- The piece holds a spring contact cage round an 8 mm pin and leads 150 A down into a cable lug.
- Datum: the flat of the lug, on the pin's axis. The flat is 12.7 wide; a 5.1 hole goes through the lug, 5.8 deep.
- Cage: 12.4 long; a split band 1.2 wide at each end, 8.92 across when free. The strips between bulge outward by 0.1 when the pin enters and must be stopped at 0.15.
- A plastic guard closes the top at 16 and keeps the cage in.
- The pin's cap comes down to 3.7.
- The insulating spigot outside is 13 across and needs 0.8 of wall.
- At least 35 mm² wherever the full current flows.
- Make 100,000 a year; parts reach 125 °C.

This is a plain round part that needs conductivity, not spring, so it is turned in copper ETP. Bore, body and peg are cut in one chucking and run true.

The body is 11.2 across, which leaves 0.9 of plastic in the spigot. With an 8.9 bore the wall has 36 mm². The bore is 12.8 deep, 0.4 more than the cage, and its floor at 3.2 clears the pin's cap by 0.5.

The cage's bands spring against a 1.5 mm land at each end. Between the lands the bore opens to 9.15, so a strip meets the wall after about 0.15. The wall is down to 33 mm² there, but carries only the half of the current that comes through the upper band.

A peg 5.0 across and 4.5 long centres the socket in the lug. Peg and shoulder are brazed, and the pair is silver plated.

The part in CadQuery (millimetres):

```python
"""Socket."""

import cadquery as cq

axis_z = 11.5
tube_top = 34
guard_l = 7
lug_flat = -0.5
lug_hole = 5.1
socket_d, socket_bore, socket_depth = 11.2, 8.9, 12.8
socket_land, socket_relief = 1.5, 9.15                          # the crown's bands sit on two lands; the relief stops its strips at 0.15
peg_d, peg_l = lug_hole - 0.1, 4.5                              # peg and shoulder are brazed to the lug over 150 mm2
socket_z, socket_top = axis_z + lug_flat, tube_top - guard_l
socket_l = socket_top - socket_z

floor, land, relief = socket_l - socket_depth, socket_bore / 2, socket_relief / 2

result = (
    cq.Workplane("XZ")
    .polyline([
        (0, -peg_l), (peg_d / 2 - 0.3, -peg_l), (peg_d / 2, 0.8 - peg_l), (peg_d / 2, 0), (socket_d / 2, 0),
        (socket_d / 2, socket_l - 0.3), (socket_d / 2 - 0.3, socket_l), (land + 0.2, socket_l), (land, socket_l - 0.3),
        (land, socket_l - socket_land), (relief, socket_l - socket_land - 0.5), (relief, floor + socket_land + 0.5),
        (land, floor + socket_land), (land, floor), (0, floor),
    ])
    .close()
    .revolve(360, (0, 0, 0), (0, 1, 0))
)
```
